A small motor moves a valve lever to its end stop and then runs on for a moment. A clutch gear on its shaft must slip at about 0.037 N m. This part is the clutch's core.

- Motor shaft: a cross axle, 4.7 across, ribs 1.84. Room along it: 8 mm.
- The toothed ring turns on this part. Its bore is 9.2, and its web is 1.4 thick. On one side of the web is a recess 17.4 across and 1.1 deep.
- On the other side a wave spring, 16 x 12, presses on the web: free length 4.4, 5.5 N/mm, 12 N wanted.
- A push-on clip for an 8 mm shaft, 0.3 thick, holds the spring.
- The slipping face must be smooth.
- One a year.

The hub is a stepped spool with a cross hole through it. I print it in tough resin on the back of its flange, so the face that slips bears no support marks.

The flange is 17.0 across and 1.3 thick. It sits in the ring's recess with 0.2 mm all round.

The journal is 9.0 across, for the 9.2 bore, and 3.6 long: 1.4 for the web and 2.2 for the spring. The clip is pushed on the 8.0 stub up to the journal's shoulder. That fixes the spring at 2.2, so it presses with (4.4 - 2.2) x 5.5 = 12 N without any setting.

Friction acts on both sides of the web, at mean radii of about 6.5 and 7 mm. A slip torque of 0.037 N m then needs a coefficient of 0.23, which has to be tested.

The whole is 7.8 long. The cross hole is tightest at the flange's face.

The part in build123d (millimetres):

```python
"""Clutch hub. A flange for the ring's web, a journal for its bore, and a stub on which the clip is pushed up to the shoulder."""

from functools import cache
from math import radians, tan
from build123d import *

PITCH = 8.0
PLAY = 0.1  # off every outer face
EASE = 0.3  # the lead-in of the stub and the journal
WIDE = PITCH - 2 * PLAY  # one module
AXLE_D, AXLE_RIB = 4.7, 1.84
CROSS_GRIP, CROSS_TAPER = 0.08, 0.5  # a cross hole is this much under its axle at its waist, and opens toward both mouths by so many degrees
CLUTCH_FLANGE_D = 17.0
CLUTCH_JOURNAL_D = 9.0
CLUTCH_STUB_D = 8.0
CLUTCH_FLANGE = 1.3
CLUTCH_WEB = 1.4
CLUTCH_SPRING_L = 2.2
CLUTCH_FACE = WIDE / 2 - CLUTCH_FLANGE
CLIP_Z = CLUTCH_FACE - CLUTCH_WEB - CLUTCH_SPRING_L


def turned(points, axis=Axis.Z):
    """A solid of revolution from (radius, height) points, about z or about x."""
    with BuildPart() as solid:
        with BuildSketch(Plane.XZ):
            Polygon(*(points if axis == Axis.Z else [(h, r) for r, h in points]), align=None)
        revolve(axis=axis)
    return solid.part


def cross(span, rib):
    with BuildSketch() as section:
        Rectangle(span, rib)
        Rectangle(rib, span)
        Circle(span / 2, mode=Mode.INTERSECT)
    return section.sketch


@cache
def cross_socket(depth):
    """One end of a cross hole: tight at z = 0, opening to its mouth at z = depth."""
    ease = 2 * depth * tan(radians(CROSS_TAPER)) - CROSS_GRIP
    with BuildPart() as socket:
        extrude(Pos(0, 0, depth) * cross(AXLE_D + ease, AXLE_RIB + ease), amount=depth, dir=(0, 0, -1), taper=CROSS_TAPER)
    return socket.part


@cache
def cross_hole(low=PITCH / 2, high=PITCH / 2):
    return cross_socket(high) + Rot(180, 0, 0) * cross_socket(low)


flange, journal, stub, end = CLUTCH_FLANGE_D / 2, CLUTCH_JOURNAL_D / 2, CLUTCH_STUB_D / 2, WIDE / 2
with BuildPart() as piece:
    add(turned([(0, -end), (stub - EASE, -end), (stub, EASE - end), (stub, CLIP_Z), (journal - EASE, CLIP_Z), (journal, CLIP_Z + EASE), (journal, CLUTCH_FACE), (flange, CLUTCH_FACE), (flange, end), (0, end)]))
    add(Pos(0, 0, CLUTCH_FACE) * cross_hole(end + CLUTCH_FACE, CLUTCH_FLANGE), mode=Mode.SUBTRACT)

result = piece.part
```
